- Carries the turn of a small gearmotor to a screw that lies parallel to it, in either direction.
- It runs on a fixed steel pin, 6 mm across, between two parallel walls 18.5 mm apart. Datum: the front wall.
- Both neighbours are brass gears of module 1, 20 degrees, with 18 teeth. Their axes lie 20 mm from the pin on opposite sides.
- Their teeth stand from 1 to 5 mm behind the datum. Behind the teeth follow hubs 14 mm across, up to 10 mm.
- The pocket round the pin has a radius of 13 mm.
- The neighbours turn at up to 600 rpm and pass on at most 40 mN·m in running, and 265 mN·m for a moment when the screw's nut is driven into its end buffer at full speed.
- Closed case, no regular oiling.
- Eight a year.

Centres of 20 mm with 18-tooth neighbours fix the count: 2 x 20 - 18 = 22 teeth. The tips then reach a radius of 12 mm and clear both the pocket and the neighbours' hubs by 1 mm.

The tooth force is 40 / 9 = 4.4 N in running and 265 / 9 = 29 N at the end buffer. With a Lewis factor of 0.33, the latter bends a tooth with 29 / (4 x 1 x 0.33) = 22 MPa, against a yield of about 65 MPa for acetal, so plastic is enough. Acetal runs dry on steel and quietly against brass. The pin sees both tooth forces, about 9 N in running and 59 N at the end buffer. They act 2.75 mm from the hub's front end, so only the front 8 mm or so of the bore bears, with up to 0.4 MPa in running and 2.4 MPa at the buffer, which acetal takes.

The 12 mm hub is 18 mm long and fills the gap between the walls with 0.25 mm at each end, so no washers are needed. The teeth are 5 mm wide against the neighbours' 4 mm and cover them wherever the gear floats. They are thinned by 0.1 mm for backlash. The blank is turned from rod, bored to 6.1 mm for running play, and hobbed.

The model, in FreeCAD:

```python
"""Idler gear. Its front end lies on z = 0, 0.25 mm behind the datum (the front wall), and z points to the rear."""

from math import acos, cos, pi, radians, sin, tan
import FreeCAD as App
import Part
from FreeCAD import Vector

LEAD_IN = 0.3
PIN_D = 6
MODULE = 1
IDLER_TEETH = 22
BACKLASH = 0.1
IDLER_L = 18
IDLER_FACE = 5
IDLER_HUB = 12
IDLER_NOSE = 0.5


def revolved(outline):
    """A turned body from its (radius, z) outline."""
    points = [Vector(r, 0, z) for r, z in outline]
    face = Part.Face(Part.makePolygon(points + points[:1]))
    return face.revolve(Vector(0, 0, 0), Vector(0, 0, 1), 360)


def reamed(d, length):
    """The room of a through bore from z = 0, with a lead-in at both mouths."""
    r = d / 2
    return revolved([(0, 0), (r + LEAD_IN, 0), (r, LEAD_IN), (r, length - LEAD_IN), (r + LEAD_IN, length), (0, length)])


RUNNING_BORE = PIN_D + 0.1


def spline(points):
    curve = Part.BSplineCurve()
    curve.interpolate(points)
    return curve.toShape()


def gear_outline(teeth):
    """Involute teeth of 20 degrees, the first of them on +x."""
    pitch = MODULE * teeth / 2
    base, root, tip = pitch * cos(radians(20)), pitch - 1.25 * MODULE, pitch + MODULE
    involute = lambda r: tan(acos(min(base / r, 1))) - acos(min(base / r, 1))
    half = lambda r: (pi * MODULE / 2 - BACKLASH) / (2 * pitch) + involute(pitch) - involute(r)
    at = lambda r, a: Vector(r * cos(a), r * sin(a), 0)
    flank = [(root, half(base) + 0.2 * MODULE / root), *((r, half(r)) for r in (root + 0.3 * MODULE, base + 0.1 * MODULE, pitch, pitch + MODULE / 2, tip))]
    step = 2 * pi / teeth
    edges = []
    for a in (k * step for k in range(teeth)):
        edges.append(spline([at(r, a - h) for r, h in flank]))
        edges.append(Part.Arc(at(tip, a - half(tip)), at(tip, a), at(tip, a + half(tip))).toShape())
        edges.append(spline([at(r, a + h) for r, h in reversed(flank)]))
        edges.append(Part.Arc(at(root, a + flank[0][1]), at(root, a + step / 2), at(root, a + step - flank[0][1])).toShape())
    return Part.Face(Part.Wire(edges))


gear = gear_outline(IDLER_TEETH).translated(Vector(0, 0, IDLER_NOSE)).extrude(Vector(0, 0, IDLER_FACE))
gear = gear.fuse(Part.makeCylinder(IDLER_HUB / 2, IDLER_L)).removeSplitter()
gear = gear.cut(reamed(RUNNING_BORE, IDLER_L))

result = gear
Part.show(result)
```
